A cabinet door, 530 mm wide and 2 mm thick, folds down on hinges at its lower edge and lies flush in an opening of 532 mm in a 2 mm front sheet. Along the top it needs something to close against and to be screwed to. Measured from the door's upper edge, the opening ends 1 mm higher, the roof's underside lies 32 mm higher, and three M4 screws of 6 mm length sit 6.5 mm below it, at the middle and 221 mm to each side. The screws only pull the door shut, as the hinges carry it. Sixty a year.

The door needs a stop and three threads behind its top edge. A flat strip welded to the back of the front sheet gives both, with no extra fold in the large sheet.

The strip is 530 x 30 mm of 2 mm DC01, laser-cut. It laps 14 mm onto the sheet above the opening, for the weld, and 15 mm behind the door, so the door stops flush with the front.

Two millimetres of steel hold fewer than three turns of M4. The three 5.4 mm holes therefore take self-clinching nuts, pressed in from behind. Door, strip and nut are 2 mm each, which uses the whole 6 mm screw. The holes lie 8.5 mm from the strip's lower edge, which leaves room for the nut's 7.9 mm body.

The model, in build123d:

```python
"""Door jamb. z is the height above the floor, with the door's upper edge at 586; y runs inward from the front sheet's outer face."""

import math
from functools import cache
from typing import NamedTuple
from build123d import *

CLINCH = {3: (4.2, 6.3, 1.5), 4: (5.4, 7.9, 2), 5: (6.4, 8.7, 2), 6: (8.7, 11, 4)}  # self-clinching nuts: shank, body, height
SKIN_T = 2
DOOR = (530, 215)
DOOR_Z = 478.5
DOOR_SCREWS = ((-221, 0, 221), 101)


class Drilled(NamedTuple):
    """A hole: its mouth, its direction and its steps."""

    at: tuple
    along: tuple
    d: float
    depth: float
    through: bool = False
    tap: float = 0
    thread: float = 0
    bore: float = 0
    bore_depth: float = 0
    sink: float = 0
    ream: bool = False
    point: float = 0.18  # the drill's, in diameters


def plain(d, depth, **more):
    return dict(d=d, depth=depth, through=True, **more)


def clinched(m, sheet_t):
    """For a self-clinching nut on the sheet's far side."""
    return plain(CLINCH[m][0], sheet_t)


def mouth(hole, depth=0):
    return Location(Plane(Vector(hole.at) + Vector(hole.along) * depth, z_dir=-Vector(hole.along)))


def broken(corners):
    """The points of an outline whose corners are (x, y), or (x, y, chamfer)."""
    points = []
    for before, here, after in zip([corners[-1], *corners], corners, [*corners[1:], corners[0]]):
        if len(here) == 2:
            points.append(tuple(here))
            continue
        for other in (before, after):
            share = here[2] / math.dist(here[:2], other[:2])
            points.append((here[0] + (other[0] - here[0]) * share, here[1] + (other[1] - here[1]) * share))
    return points


def outline(corners, plane=Plane.XY):
    return plane * Face(Wire.make_polygon(broken(corners)))


def half_section(corners):
    """A face to revolve about z, from corners (r, z)."""
    return outline(corners, Plane.XZ)


def drill(*patterns):
    """Takes the holes out of the part that is being built."""
    tools = []
    for h in (hole for pattern in patterns for hole in pattern):
        r = (h.tap or h.d) / 2
        if h.bore:
            side = [(h.bore / 2, 0.5), (h.bore / 2, -h.bore_depth), (r, -h.bore_depth)]
        elif h.sink:
            side = [(h.sink / 2 + 0.5, 0.5), (r, r - h.sink / 2)]
        else:
            side = [(r, 0.5)]
        if h.through:
            side += [(r, -h.depth - 0.2), (0, -h.depth - 0.2)]
        else:
            side += [(r, -h.thread), (h.d / 2, -h.thread)] * bool(h.tap) + [(h.d / 2, -h.depth), (0, -h.depth - h.point * h.d)]
        tools.append(Solid.revolve(half_section([(0, 0.5), *side]), 360, Axis.Z).moved(mouth(h)))
    add(tools, mode=Mode.SUBTRACT)


def block(x0, x1, y0, y1, z0, z1, mode=Mode.ADD):
    with Locations(((x0 + x1) / 2, (y0 + y1) / 2, (z0 + z1) / 2)):
        Box(abs(x1 - x0), abs(y1 - y0), abs(z1 - z0), mode=mode)


def door_screw_holes(kind, y):
    return [Drilled((x, y, DOOR_Z + DOOR_SCREWS[1]), (0, 1, 0), **kind) for x in DOOR_SCREWS[0]]


@cache
def make_door_jamb():
    top = DOOR_Z + DOOR[1] / 2
    with BuildPart() as jamb:
        block(-DOOR[0] / 2, DOOR[0] / 2, SKIN_T, 2 * SKIN_T, top - 15, top + 15)
        drill(door_screw_holes(clinched(4, SKIN_T), SKIN_T))
    return jamb.part


result = make_door_jamb()
```
